This cover closes the underside of a plastic battery box in a floor robot and holds up a 310 g lithium pack. Foam above the pack adds to its weight, so about 25 N rests on the cover. Seen from above, the box's opening is 70.2 x 58.2 mm; from the middle of one long side a bay, 52 mm wide, runs on to 44 mm from the opening's centre. The rim is 2 mm thick all round, its lower edges chamfered by 0.5 mm. From that same centre, M3 threads in the box lie at (-44, 16) and (44, -16) mm, with y toward the bay, in 9 mm wide bosses that stand out from the rim and end flush with it. An acrylic plate surrounds the box, 0.3 mm outside its rim and bosses and 0.5 mm above the rim's lower face, and must carry no load. Carers open it with one hexagon key. Yearly need: 20.

A flat 2 mm steel sheet does the job, and at 20 a year a laser-cut outline costs no tooling. The outline follows the opening and laps 1 mm onto the 2 mm rim, 0.5 mm of it past the chamfer, so it seats on the box and its long edges stay 1.3 mm inside the acrylic. All its pull goes into the box.

Two screws at opposite corners keep the change quick. Each ear is 10 mm wide round a 3.4 mm hole. With half of 25 N, 8 mm out from the cover's edge, an ear sees 12.5 x 8 = 100 N mm over 6.7 mm³, or 15 MPa.

A plastic sheet of the same thickness would sag far more between two screws only, and would creep under the foam's steady push. Edges are deburred for the carers' fingers, and black paint keeps off rust.

The model, in build123d:

```python
"""Battery door. Shuts the box from below, and is screwed to the box alone.

The middle of the box's opening lies at (0, -54), with the bay toward +y; z = 0 is the door's lower face.
"""

import math
from build123d import *

M3_CLEAR = 3.4
BATTERY, BATTERY_Y, BATTERY_CORNER = (69, 57, 38), -54, 4  # 3S2P pack of 18650 cells
BOX_PLAY = 0.6
BOSS_D = 9
BAY_W = 52
BAY_BACK = -10
BOX_BOLTS = [(s * 44, BATTERY_Y + s * 16) for s in (-1, 1)]
DOOR_BOLTS = [(-x, y) for x, y in BOX_BOLTS]
DOOR_T = 2
DOOR_LAP = 1
DOOR_EAR_W = 10


def bay_section(wider=0.0):
    """The room of the battery and, behind it, of its plug, so much wider all round."""
    with BuildSketch() as section:
        with Locations((0, BATTERY_Y)):
            RectangleRounded(*(side + 2 * (BOX_PLAY + wider) for side in BATTERY[:2]), BATTERY_CORNER + wider)
        with Locations((0, BAY_BACK + wider)):
            RectangleRounded(BAY_W + 2 * wider, BAY_BACK - BATTERY_Y, 2 + wider, align=(Align.CENTER, Align.MAX))
    return section.sketch


def box_ears(bolts, wider=0.0):
    """The bosses that reach from the battery box's wall round its bolts."""
    with BuildSketch() as ears:
        with Locations(*[(x - math.copysign(BOSS_D / 2, x), y) for x, y in bolts]):
            SlotCenterToCenter(BOSS_D, BOSS_D + 2 * wider)
    return ears.sketch


with BuildPart() as door:
    with BuildSketch():
        add(bay_section(DOOR_LAP))
        add(box_ears(DOOR_BOLTS, (DOOR_EAR_W - BOSS_D) / 2))
    extrude(amount=DOOR_T)
    with Locations(*DOOR_BOLTS):
        Hole(M3_CLEAR / 2)

result = door.part
```
